This is the fixed upper edge of an eyelash curler, against which a soft pad presses the lashes with up to 65 N, right beside the eyelid. It is welded to two flat seats, each 2.7 mm wide and 6 mm long, on posts 31 mm apart; from a datum midway between the post axes at the seats' lower ends, with z along the posts and x forward, the seats face forward at x = 0.6 mm. The working edge must lie in a plane through the datum that rises 15° toward the front, on an arc of 20 mm radius whose middle is 6.75 mm forward in that plane, and nothing may scratch or cut; the volume is 500,000 a year.

A thin blade that unrolls flat can be blanked and formed cheaply, so I use 0.8 mm 304 strip. Bent straight along the posts, it has to follow the pad's arc as seen in that direction: the radius becomes 20 / cos 15° = 20.7 mm and the bow 6.75 × cos 15° = 6.5 mm. The lower edge is then cut at 15°, so that it lies flat on the pad.

At each end the bow turns out into a flat tab. The tabs reach 1.2 mm past the post axes, to 16.7 mm from the middle, and so end about 0.15 mm inside the seats' outer edges.

The blade is about 7 mm high in the middle, which makes it stiff against the pad's push, and its top edge slopes down to the tabs. The edges are rounded to 0.35 mm, which nearly makes a full round of the 0.8 mm strip, and the tab corners to 0.6 mm. The blanking die cuts the tab corners round, but tumbling and buffing must produce the 0.35 mm, as blanking leaves square edges.

The model, in CadQuery:

```python
"""Plate. z runs along the posts. The lower edge lies in a plane that rises 15 degrees toward the front, flat on the pad."""

from math import atan2, cos, radians, sin, sqrt, tan
import cadquery as cq

WIRE = 2.5
POST_Y = 15.5
POST_LEAN = 15
SEAT_L = 6
SEAT_X = 0.6  # the seat's floor, from the post's axis
JAW_T = 0.6
JAW_R = 20
JAW_BOW = 7.8  # from the post axes forward to the pad's middle, level with the underside of the jaw that holds the pad
PAD_H = 4
PAD_SINK = 0.7  # how deep the plate's edge presses in under a full squeeze
PLATE_T = 0.8
PLATE_CROWN = 30  # slope of the top edge, seen from the side
TAB_R = 1.5 * PLATE_T  # where the bow turns out into a tab on each seat
LAP = 1.2  # how far the tabs reach past the posts' axes
PLATE_CORNER, PLATE_EDGE = 0.6, 0.35  # round against lashes and eyelid

EDGE_Z = JAW_T + PAD_H - PAD_SINK
BOW_R = JAW_R / cos(radians(POST_LEAN))
BOW_X = JAW_BOW * cos(radians(POST_LEAN)) - EDGE_Z * sin(radians(POST_LEAN))
BOW_CENTRE = BOW_X - BOW_R
TAB_X = SEAT_X + PLATE_T / 2
TURN_X = TAB_X + TAB_R  # centre of the turn between bow and tab
TURN_Y = sqrt((BOW_R + TAB_R)**2 - (TURN_X - BOW_CENTRE)**2)
TURN_ANGLE = atan2(TURN_Y, TURN_X - BOW_CENTRE)


def bow(lap):
    """The plate's section: an arc over the pad, with a flat tab at each end."""
    end = POST_Y + lap
    back, front = TAB_X - PLATE_T / 2, TAB_X + PLATE_T / 2
    back_r, front_r = BOW_R - PLATE_T / 2, BOW_R + PLATE_T / 2
    back_x, back_y = BOW_CENTRE + back_r * cos(TURN_ANGLE), back_r * sin(TURN_ANGLE)
    front_x, front_y = BOW_CENTRE + front_r * cos(TURN_ANGLE), front_r * sin(TURN_ANGLE)
    return (
        cq.Workplane("XY")
        .moveTo(back, -end)
        .lineTo(back, -TURN_Y)
        .tangentArcPoint((back_x, -back_y), relative=False)
        .threePointArc((BOW_CENTRE + back_r, 0), (back_x, back_y))
        .tangentArcPoint((back, TURN_Y), relative=False)
        .lineTo(back, end)
        .lineTo(front, end)
        .lineTo(front, TURN_Y)
        .tangentArcPoint((front_x, front_y), relative=False)
        .threePointArc((BOW_CENTRE + front_r, 0), (front_x, -front_y))
        .tangentArcPoint((front, -TURN_Y), relative=False)
        .lineTo(front, -end)
        .close()
    )


# the plate's outline, seen from the side
reach = BOW_X + PLATE_T
lower = tan(radians(POST_LEAN))
upper = tan(radians(PLATE_CROWN))
outline = (
    cq.Workplane("XZ")
    .polyline([
        (0, 0),
        (reach, reach * lower),
        (reach, SEAT_L + (reach - WIRE / 2) * upper),
        (0, SEAT_L - WIRE / 2 * upper),
    ])
    .close()
    .extrude(POST_Y + 2 * LAP, both=True)
)

plate = bow(LAP).extrude(2 * SEAT_L).intersect(outline)
plate = plate.faces("|Y").edges("not |Z").fillet(PLATE_CORNER)
# the four long edges of the bow; runs on all round both faces
plate = plate.edges().filter(lambda e: e.Length() > JAW_R).fillet(PLATE_EDGE)

result = plate
```
